Behind a welding positioner's spindle, a lock nut and the motor's screws need a cover against spatter and loose sleeves. Seen along the spindle, with the cradle's rear edges as the datum, the cradle is 140 mm wide and its end plates stand 136 mm to the left and 114 mm to the right; four pillars with M5 threads end 20 mm behind the datum, at 72 mm right and 46 mm left, each 46 mm above and below the axis. The 92 mm nut reaches 9.5 mm behind the datum, pipe passes through the spindle's 65 mm bore, and a motor barrel of 79 mm, centred 95 mm to the left, runs on far past the cover. The motor's four M5 screws, with nuts 8 mm across flats, stand 33 mm to each side of the motor's centre and 33 mm above and below it. The cover is fitted with the motor already in place, and 600 are needed a year.

The motor decides the outline. A closed hole would have to be threaded over its whole length, so the cover has an 84 mm notch open to the left and slides past the barrel sideways.

Alone, the notch would leave two of the motor's four screws bare: they stand 128 mm to the left and 33 mm above and below the axis, and the notch is open to 42 mm. So two corner plates of 1.5 mm DC01, 60 by 40 mm, are laid on the floor from behind once the cover is on. Each reaches from 75 to 135 mm left and from 25 to 65 mm above or below the axis, is cut away to a 42 mm radius about the motor's centre, and is held by two M4 screws, through 4.5 mm holes, in clinch nuts in the floor, 85 and 100 mm left and 54 mm above or below. Further left, the motor's cable gland would stand in the screwdriver's way. Turned over, the upper plate is the lower one, so both are cut as one separate piece, 1200 a year. The program builds the cover, with four 5.4 mm holes for the clinch nuts.

It is a shallow channel of 1.5 mm DC01, laser-cut and folded twice. The floor rests on the pillars and has four 5.5 mm holes for M5 screws. The two sides match the cradle's 140 mm width and stop 0.3 mm short of its edges, so the seam is narrow but the pillars alone set the height.

The cover is 240 mm long and leaves 6 and 4 mm to the end plates. Its 80 mm hole lets pipe through with room to spare, yet hides the rim of the 92 mm nut. Between hole and notch 13 mm of sheet remains, enough for a part that carries only itself and two corner plates of 20 g.

CAD program (CadQuery, mm):

```python
"""Rear cover. The two corner plates that are screwed on behind it are a separate piece.

z = 0 is the floor's rear face, 21.5 mm behind the cradle's rear edges, and z points toward the cradle.
From the spindle's axis, x runs to the right and y up.
CRADLE_FACE, CRADLE_EDGE, CRADLE_UNDER and COVER_FLOOR count from a zero 15 mm in front of the cradle's rear edges.
"""

import cadquery as cq

CLEAR = {3: 3.4, 4: 4.5, 5: 5.5, 6: 6.6, 8: 9.0}
CLINCH_HOLE = {3: 4.2, 4: 5.4}
CRADLE_W = 140
CRADLE_FACE = 40
CRADLE_EDGE = -15
CRADLE_T = 5
CRADLE_UNDER = CRADLE_FACE - CRADLE_T
COVER_T, COVER_LEFT, COVER_RIGHT, COVER_HOLE, COVER_NOTCH, COVER_SEAM = 1.5, -130, 110, 80, 84, 0.3
PILLAR_L, PILLAR_AT = 70, [(x, y) for x in (72, -46) for y in (-46, 46)]
COVER_FLOOR = CRADLE_UNDER - PILLAR_L
# The corner plates' M4 screws, which run in clinch nuts in the floor
CORNER_SCREWS = [(x, y) for x in (-100, -85) for y in (-54, 54)]
MODULE = 2
GEAR_TEETH = 62
PINION_TEETH = 18
CENTRES = MODULE * (GEAR_TEETH + PINION_TEETH) / 2
PINION_AT = (-CENTRES, 0)
SHAFT_OFFSET = 15
MOTOR_AT = (PINION_AT[0] - SHAFT_OFFSET, PINION_AT[1])

COVER_FLAT = CRADLE_W / 2 - 2 * COVER_T
COVER_LEG = CRADLE_EDGE - COVER_SEAM - COVER_FLOOR + COVER_T

outer = CRADLE_W / 2
inner = outer - COVER_T

# Floor, bends and flanges as one folded section
cover = (
    cq.Workplane("YZ", origin=(COVER_LEFT, 0, 0))
    .moveTo(-COVER_FLAT, 0)
    .lineTo(COVER_FLAT, 0)
    .tangentArcPoint((outer, 2 * COVER_T), relative=False)
    .lineTo(outer, COVER_LEG)
    .lineTo(inner, COVER_LEG)
    .lineTo(inner, 2 * COVER_T)
    .tangentArcPoint((COVER_FLAT, COVER_T), relative=False)
    .lineTo(-COVER_FLAT, COVER_T)
    .tangentArcPoint((-inner, 2 * COVER_T), relative=False)
    .lineTo(-inner, COVER_LEG)
    .lineTo(-outer, COVER_LEG)
    .lineTo(-outer, 2 * COVER_T)
    .tangentArcPoint((-COVER_FLAT, 0), relative=False)
    .close()
    .extrude(COVER_RIGHT - COVER_LEFT)
)

# Openings in the floor
openings = (
    cq.Workplane("XY")
    .pushPoints([(MOTOR_AT[0] - COVER_NOTCH / 2, MOTOR_AT[1])])
    .slot2D(2 * COVER_NOTCH, COVER_NOTCH)
    .pushPoints([(0, 0)])
    .circle(COVER_HOLE / 2)
    .pushPoints(PILLAR_AT)
    .circle(CLEAR[5] / 2)
    .pushPoints(CORNER_SCREWS)
    .circle(CLINCH_HOLE[4] / 2)
    .extrude(COVER_T)
)

result = cover.cut(openings)
```
